A swimming robot has a battery hatch in its soft silicone flank, and I need the closure for it. Users open it between runs without tools, and it must keep salt water out at 0.5 m depth.

Datum: centre of the hatch on the outer face, depth inward.
- Opening: 31 x 36 mm, corner radius 6, with a 0.5 mm chamfer at the mouth.
- Depth: 10 mm to the floor, in which the battery's end lies flush.
- From 5.5 mm down to the floor the hatch is 1.4 mm wider on every side.
- On the floor, 8 mm off centre along the short side, stands a connector 6 x 9 mm and 4.5 mm tall, with two thin leads.
- Flush in the floor, 7.5 mm off centre toward the connector's side and 12 mm along the long side, lies a 3 mm vent plug. It lets trapped air into the hull and must stay uncovered.

Water pushes the closure in with about 5.6 N; trapped air pushes it out with up to 2 N. It must lie flush, since the robot is handled and swims. We build three robots a year, with one hatch each.

A stopper that seals by its own squeeze needs no screws in a soft wall, so I cast it in Shore 20A silicone. The 5 mm cap is 0.5 mm larger than the hatch on each side and presses against the wall all round.

Behind it the part is hollow. This leaves 5 mm of depth for the 4.5 mm connector, a free vent, and a skirt that can give way on insertion. From 5.7 mm down the skirt carries a bead 1.2 mm proud of the opening. It snaps behind the step with 0.2 mm play and holds against the trapped air. A 2 mm chamfer on the skirt's end leads it in. The skirt stands on the floor, so water pressure cannot push the cap's rim deeper. The soft middle dips by about 1 mm at 0.5 m depth and may rest on the connector, 0.5 mm below it; with 5.6 N on the whole cap, that does no harm.

For pulling, an 18 mm round recess, 3 mm deep, leaves a 3 mm web across its middle. The web stays flush with the flank, and 2 mm of cap remains under the recess.

CAD program (CadQuery, mm):

```python
"""Battery bung. A stopper, flush in the hatch. Its cap is squeezed all round and seals; its skirt gives way, and the bead keeps it in.

x and y are the robot's own, so the hatch's centre lies at (41.5, -17); z runs inward from the outer face."""

import cadquery as cq

HATCH, HATCH_CORNER, HATCH_DEPTH = (26, -35, 57, 1), 6, 10  # the battery's hatch in the right flank
BUNG_CAP, BUNG_WALL, BUNG_PRESS, BUNG_LEAD = 5, 2.5, 0.5, 2  # it is larger than the hatch by BUNG_PRESS a side
BEAD, BEAD_DEPTH, BEAD_PLAY = 1.2, 5.5, 0.2  # so far down, the hatch widens, and a bead on the bung's skirt snaps in behind the step
GRIP, GRIP_DEPTH, GRIP_WEB = 18, 3, 3  # the sunk web by which the bung is pulled

x0, y0, x1, y1 = HATCH


def plane_at(z):
    """A workplane at height z, centred on the hatch."""
    return cq.Workplane("XY", origin=((x0 + x1) / 2, (y0 + y1) / 2, z))


def bung_slab(inset, z0, z1):
    """A prism from z0 to z1 with the hatch's outline, moved inward by inset."""
    outline = (
        cq.Sketch()
        .rect(x1 - x0 - 2 * inset, y1 - y0 - 2 * inset)
        .vertices()
        .fillet(HATCH_CORNER - inset)
    )
    return plane_at(z0).placeSketch(outline).extrude(z1 - z0)


grip = (
    plane_at(0)
    .circle(GRIP / 2)
    .extrude(GRIP_DEPTH)
    .cut(plane_at(0).rect(2 * GRIP, GRIP_WEB).extrude(GRIP_DEPTH))
)

result = (
    bung_slab(-BUNG_PRESS, 0, HATCH_DEPTH)
    .union(bung_slab(-BEAD, BEAD_DEPTH + BEAD_PLAY, HATCH_DEPTH))
    .faces(">Z")
    .edges()
    .chamfer(BUNG_LEAD)
    .cut(bung_slab(BUNG_WALL, BUNG_CAP, HATCH_DEPTH))
    .cut(grip)
)
```
